For a log splitter's hydraulic cylinder we need 5,000 pistons a year, to run in a honed 101.6 mm tube with oil at up to 241 bar on either side. All lengths run from the face that meets the tube's closed end. The front face must be at 53 mm, where it seats on the rod's shoulder and also stops against the gland. The rod has a 31.96 mm pilot from 40 to 53 mm, then an M30 thread back to 1 mm. A lock nut 46 mm across flats and 30 mm high clamps the piston, tightened with a socket. At one stop an oil hole in the tube lies between 1 and 13 mm, and at the other between 39.4 and 51.4 mm. Both must stay open, and the moving seal may not reach them. The piston pushes with 195 kN, pulls with 158 kN, and guides the rod's inner end as far back from the gland as it can.

Both oil holes must open into free space, so the full 101.2 mm diameter runs only from 13.5 to 40 mm and covers just 0.6 mm of the front hole. On each side of it an 80 mm hub leaves the oil a ring 10.8 mm wide.

The seal groove is at 32 to 36.2 mm, short of the front hole. It takes a polyurethane ring over an O-ring. The wear ring's groove starts at 16 mm, as far back as the rear hole allows, and is 12.9 mm wide to spread the side load. Another groove, in the 32 mm bore, holds an O-ring against the rod's pilot.

The nut sits in a pocket 65 mm wide, enough for a thin-walled socket, and 36.5 mm deep, which lets two full threads stand out of the nut. The web in front of it is 16.5 mm thick. I round the pocket's corner to 5 mm, because the push bends the web there; I estimate a peak of about 320 MPa.

I turn it from C45 bar, with the grooves and the outside in one chucking, so that they run true.

The model, in FreeCAD:

```python
"""Piston."""

import math

import FreeCAD as App
import Part
from FreeCAD import Vector

BORE = 101.6
EDGE = 0.5  # broken edges
PISTON_D = BORE - 0.4
PISTON_L = 53
PISTON_BORE = 32  # wider than the rod's thread, which the O-ring must pass
HUB_D = 80  # leaves a way for the oil at both ends of the stroke
HUB_R = 3  # at the root of the front hub
LAND = (13.5, 40)
POCKET_D = 65  # takes a thin-walled 46 mm socket
POCKET_L = 36.5  # two full threads stand out of the nut
POCKET_R = 5
WEAR_GROOVE = (16, 12.9, BORE - 3.2)  # for a 1/16 x 1/2 in wear ring, as far from the gland as the port allows
SEAL_GROOVE = (32, 4.2, BORE - 11)  # ISO 7425-1 section
SHANK_GROOVE = (44.5, 3.6, PISTON_BORE + 4.2)  # ISO 3601-2 section


def groove(from_d, start, width, root):
    """The ring to cut for a groove, sunk from the diameter from_d."""
    base = Vector(0, 0, start)
    outer = Part.makeCylinder(max(from_d, root) / 2, width, base)
    inner = Part.makeCylinder(min(from_d, root) / 2, width, base)
    return outer.cut(inner)


def fillet_arc(x, z, radius, start, end):
    """A quarter arc in the XZ plane about (x, z), between two angles in degrees."""
    points = []
    for angle in (start, (start + end) / 2, end):
        a = math.radians(angle)
        points.append(Vector(x + radius * math.cos(a), 0, z + radius * math.sin(a)))
    return Part.Arc(*points).toShape()


r, hub, pocket, bore = PISTON_D / 2, HUB_D / 2, POCKET_D / 2, PISTON_BORE / 2
outside = Part.makePolygon([
    Vector(pocket, 0, POCKET_L - POCKET_R),
    Vector(pocket, 0, EDGE),
    Vector(pocket + EDGE, 0, 0),
    Vector(hub - EDGE, 0, 0),
    Vector(hub, 0, EDGE),
    Vector(hub, 0, LAND[0]),
    Vector(r - EDGE, 0, LAND[0]),
    Vector(r, 0, LAND[0] + EDGE),
    Vector(r, 0, LAND[1] - EDGE),
    Vector(r - EDGE, 0, LAND[1]),
    Vector(hub + HUB_R, 0, LAND[1]),
])
hub_root = fillet_arc(hub + HUB_R, LAND[1] + HUB_R, HUB_R, 270, 180)
inside = Part.makePolygon([
    Vector(hub, 0, LAND[1] + HUB_R),
    Vector(hub, 0, PISTON_L - EDGE),
    Vector(hub - EDGE, 0, PISTON_L),
    Vector(bore + EDGE, 0, PISTON_L),
    Vector(bore, 0, PISTON_L - EDGE),
    Vector(bore, 0, POCKET_L + EDGE),
    Vector(bore + EDGE, 0, POCKET_L),
    Vector(pocket - POCKET_R, 0, POCKET_L),
])
pocket_corner = fillet_arc(pocket - POCKET_R, POCKET_L - POCKET_R, POCKET_R, 90, 0)

profile = Part.Wire(outside.Edges + [hub_root] + inside.Edges + [pocket_corner])
piston = Part.Face(profile).revolve(Vector(0, 0, 0), Vector(0, 0, 1), 360)
piston = piston.cut(groove(PISTON_D, *WEAR_GROOVE))
piston = piston.cut(groove(PISTON_D, *SEAL_GROOVE))
piston = piston.cut(groove(PISTON_BORE, *SHANK_GROOVE))

result = piston
Part.show(result)
```
